The lift arm of a concrete screed is a cranked, welded steel box. This part closes its upper side.

- The arm's centreline runs 845 mm from the rear pivot to a knee, then 285 mm to the front pivot, folded down by 36.6°.
- The side plates are 62 mm deep about that line and 210.5 mm apart inside. They need room for a weld along their upper edges.
- A 1.52 mm skin closes the box below, 3 mm inside the side plates' lower edges.
- A lift cylinder is pinned inside the arm, on the centreline 484 mm from the rear pivot. Its barrel is 60.3 mm in diameter and comes in from above and behind, at 27 to 29° to the rear leg.
- Two plates stand inside the box beside the cylinder, 74.8 mm apart.
- At worst the arm carries 2.0 kN down at its front pivot, 609 mm ahead of the cylinder's pin.
- Exposed to wet concrete. Make 150 a year.

One laser-cut strip of 2.28 mm mild steel, bent once at the knee, covers both legs without a joint where the arm changes direction. It lies 3 mm below the side plates' edges, which leaves a ledge for the weld.

The cylinder needs an opening. The barrel's underside crosses the skin about 117 mm behind the pin. The slot is 70 mm wide, so it clears the barrel by 4.8 mm each side, and runs from 35 mm ahead of the pin to 215 mm behind it. Its corners have a 25 mm radius, because the arm's bending moment peaks here.

That moment is 2.0 kN × 0.609 m = 1.2 kN m. If the skins took all of it, 54 mm apart, the 320 mm² left beside the slot would see about 70 MPa. The side plates share the load, so the thin sheet suffices. The front leg also has a 34 mm hole.

The part in CadQuery (millimetres):

```python
"""Arm top. x runs across the arm from its middle, y to the rear, z up; the rear pivot is at y = -275, z = 364."""

import math
import cadquery as cq

X = cq.Vector(1, 0, 0)
Z = cq.Vector(0, 0, 1)


def sin(degrees):
    return math.sin(math.radians(degrees))


def cos(degrees):
    return math.cos(math.radians(degrees))


def polar(start, length, angle):
    return (start[0] + length * cos(angle), start[1] + length * sin(angle))


GA13 = 2.28
PLATE = 4.76
BEND_R = 3  # inside radius on the brake
ARM_PIVOT, ARM_REACH, ARM_SLOPE, ARM_HALF, ARM_DEPTH, ARM_INSET = (-275, 364), 1087, 9, 110, 62, 3
ARM_KNEE, ROD_PIN = polar(ARM_PIVOT, 845, 180 - ARM_SLOPE), polar(ARM_PIVOT, 484, 180 - ARM_SLOPE)
ARM_EYE = (ARM_PIVOT[0] - ARM_REACH, ARM_PIVOT[1])
ARM_LINE = [ARM_PIVOT, ARM_KNEE, ARM_EYE]
ARM_SLOT = 70


def beside(points, distance):
    """The line through points, moved to its left."""
    spots = [cq.Vector(*p) for p in points]
    lefts = [Z.cross(b - a).normalized() for a, b in zip(spots, spots[1:])]
    moved = [p + (m + n) * (distance / (1 + m.dot(n))) for p, m, n in zip(spots, lefts[:1] + lefts, lefts + lefts[-1:])]
    return [(p.x, p.y) for p in moved]


def arm_leg(i):
    """The plane through a leg of the arm: x across, y back from its front end, z up."""
    rear, front = cq.Vector(0, *ARM_LINE[i]), cq.Vector(0, *ARM_LINE[i + 1])
    return cq.Plane(front, X, X.cross(rear - front))


top = beside(ARM_LINE, ARM_INSET - ARM_DEPTH / 2)
underside = beside(top, GA13)

plate = (
    cq.Workplane("YZ")
    .polyline(top + underside[::-1])
    .close()
    .extrude(ARM_HALF - PLATE, both=True)
    # the bend at the knee, inside then outside
    .edges("|X").edges(">>Z[-2]").fillet(BEND_R)
    .edges("|X").edges(">>Z").fillet(BEND_R + GA13)
)

# the lift cylinder dips in here
slot = (
    cq.Workplane(arm_leg(0))
    .center(0, math.dist(ARM_KNEE, ROD_PIN) + 90)
    .rect(ARM_SLOT, 250)
    .extrude(ARM_DEPTH)
    .edges(cq.selectors.ParallelDirSelector(arm_leg(0).zDir))
    .fillet(25)
)

bore = cq.Workplane(arm_leg(1)).center(0, 62).circle(34 / 2).extrude(ARM_DEPTH)

result = plate.cut(slot).cut(bore)
```
